Where a lamp's upright meets its foot, a small visible collar has to centre the tube and pass its load on. The upright is a 12 mm tube with a 9 mm bore, and its end stands 3 mm above the foot's sheet-metal top. That sheet is backed from below by a 16 mm spacer tube. An M10 threaded tube runs through all of them and clamps the stack. The arm's overhang bends the joint with about 0.9 N m. The collar is handled and dusted in dry rooms and must match aged brass. 20,000 are needed a year.

I turn this from free-cutting brass bar. Solid brass only needs darkening to match the lamp, and the whole collar comes off the lathe in one set-up.

A counterbore of 12.2 mm, 1.5 mm deep, takes the end of the upright with 0.2 mm of play and hides its cut edge. Below it 3 mm of solid brass carries the clamp load, with a 10.5 mm hole for the M10 tube.

The collar is 18 mm across and 4.5 mm high. Its lower edge has a 1 mm radius, which leaves a flat land 16 mm across. That matches the spacer under the sheet, so the sheet is squeezed between equal faces and isn't bent. The upper edge is rounded by 1.5 mm for the hand and still leaves 1.4 mm of flat round the counterbore.

The model, in OpenSCAD:

```openscad
// Foot collar.

$fn = 96;

eps = 0.01;

THREAD_HOLE = 10.5;
COLLAR_D = 18;
COLLAR_H = 4.5;
COLLAR_EDGE = 1.5;
COLLAR_FOOT = 1;
COLLAR_SEAT = 1.5;
BIG_BORE = 12.2;

// Half section of the collar body, rounded at the top and the foot
module collar_profile() {
    hull() {
        square([COLLAR_D / 2 - COLLAR_EDGE, COLLAR_H]);
        translate([COLLAR_D / 2 - COLLAR_EDGE, COLLAR_H - COLLAR_EDGE])
            circle(r = COLLAR_EDGE);
        translate([COLLAR_D / 2 - COLLAR_FOOT, COLLAR_FOOT])
            circle(r = COLLAR_FOOT);
    }
}

module collar() {
    difference() {
        rotate_extrude()
            collar_profile();
        translate([0, 0, -eps])
            cylinder(d = THREAD_HOLE, h = COLLAR_H + 2 * eps);
        translate([0, 0, COLLAR_H - COLLAR_SEAT])
            cylinder(d = BIG_BORE, h = COLLAR_SEAT + eps);
    }
}

collar();
```
